A cart's control cabinet needs a back that closes it against dust and carries its units, about 7 kg, and its hood with both doors, about 17 kg; 40 a year. With x from the cart's middle and z from the floor, its hood covers x ±380, z 86 to 481, with M5 screws at x ±355, z 160 and 410. Behind, two bars 40 high, centred at z 105 and 265, have M8 threads at x ±218.

To place: a charger of 260 x 110 (M5 threads on 210 x 84), whose heat must stay outside; a 330 mm rail with screws 150 apart, for units 100 high; a 120 x 80 board on 4.2 mm press-in standoffs, 110 x 70 apart; and five terminal blocks of 110 x 44, screws 124 apart, two beside cable holes at z 445 in the hood's ends. Cables enter by a 50 mm hole at x 0, z 170.

One flat plate of 760 x 395 mm closes the hood's whole back. I take 5 mm S355, as an M5 screw then has one diameter of thread, and most units go on from the front without nuts. The laser cuts the outline and large holes; threads and small holes are drilled after.

The charger hangs on the rear face, so its heat stays out of the cabinet. Its 110 mm height fits the 120 mm gap between the two bars, and its screws pass through from the front.

In front, the rail lies high on the right, centred at x 181, z 350, with the board below it. Two terminal blocks lie flat at z 445, by the cable holes. The other three sit on the left, away from the rail's units. The 50 mm cable hole at x 0 stays free between both groups. Four 9 mm holes take the M8 screws into the bars.

The hood hangs on four M5 threads. Even with both doors open, its 17 kg act less than 250 mm ahead of the plate, which makes at most 42 N m. The upper two screws stand 250 mm above the lower two, so each is pulled by about 85 N at most; an M5 screw holds some thousands.

The model, in OpenSCAD:

```openscad
// Control panel, drawn flat: y is the height above the floor, and the rear face lies on z = 0.

$fn = 96;

BODY_LOW = 85;
BAR_W = 40;
BAR_SCREW_X = 218;
PANEL_T = 5;
BAR_Z = [BODY_LOW + BAR_W / 2, 265];
LANE_Z = 445;
DOOR_X = 370;
DOOR_LAP = 10;
HOOD_W = 760;
HOOD_Z = [86, 481];
HOOD_SCREW_Z = [160, 410];
HOOD_SCREW_X = DOOR_X - DOOR_LAP - 5;  // a straight driver reaches them through the openings
UNIT_LUG = 7;
RAIL_AT = [181, 350];
RAIL_SCREWS = [-150, 0, 150];
BOARD_AT = [150, 190];
BOARD_HOLES = [for (x = [-55, 55], y = [-35, 35]) [x, y]];
TERMINAL_BOX = [44, 110, 50];
LANE_TERMINAL_X = 276;
CONSOLE_TERMINALS = [[-210, 190, 90], [-66, 238, 0], [-66, 378, 0]];  // x, z, turn
CHARGER_AT = [-210, 188];
CHARGER_SCREWS = [for (x = [-105, 105], y = [-42, 42]) [x, y]];
TRUNK_Z = 170;
TRUNK_HOLE = 50;
CLEAR_5 = 5.5;
CLEAR_8 = 9;
BOTH = [-1, 1];
eps = 0.01;

function polar(radius, angle) = radius * [cos(angle), sin(angle)];

// Where the two screws of a panel unit stand; its lugs lie along its height, turned by `turn`.
function lugs(x, z, size, turn = 0) =
    [for (a = [90, 270]) [x, z] + polar(size[1] / 2 + UNIT_LUG, turn + a)];

LANE_TERMINALS = [for (s = BOTH) [s * LANE_TERMINAL_X, LANE_Z, 90]];
CABINET_TERMINALS = concat(LANE_TERMINALS, CONSOLE_TERMINALS);
CONTROL_SCREWS = [for (t = CABINET_TERMINALS) each lugs(t[0], t[1], TERMINAL_BOX, t[2])];
BAR_SCREWS = [for (s = BOTH, z = BAR_Z) [s * BAR_SCREW_X, z]];
HOOD_SCREWS = [for (s = BOTH, z = HOOD_SCREW_Z) [s * HOOD_SCREW_X, z]];
STANDOFF_HOLE = 4.2;

// Round holes through the panel.
module holes(points, d) {
    for (p = points)
        translate([p[0], p[1], -eps])
            cylinder(d = d, h = PANEL_T + 2 * eps);
}

// A rectangle between two x and two y, with rounded corners.
module window(xs, ys, radius) {
    offset(r = radius)
        offset(delta = -radius)
            translate([xs[0], ys[0]])
                square([xs[1] - xs[0], ys[1] - ys[0]]);
}

difference() {
    linear_extrude(height = PANEL_T)
        window([-HOOD_W / 2, HOOD_W / 2], HOOD_Z, 2);

    holes(BAR_SCREWS, CLEAR_8);
    translate(CHARGER_AT) holes(CHARGER_SCREWS, CLEAR_5);
    holes(concat(HOOD_SCREWS, CONTROL_SCREWS, [for (x = RAIL_SCREWS) RAIL_AT + [x, 0]]), 5);
    translate(BOARD_AT) holes(BOARD_HOLES, STANDOFF_HOLE);
    holes([[0, TRUNK_Z]], TRUNK_HOLE);
}
```
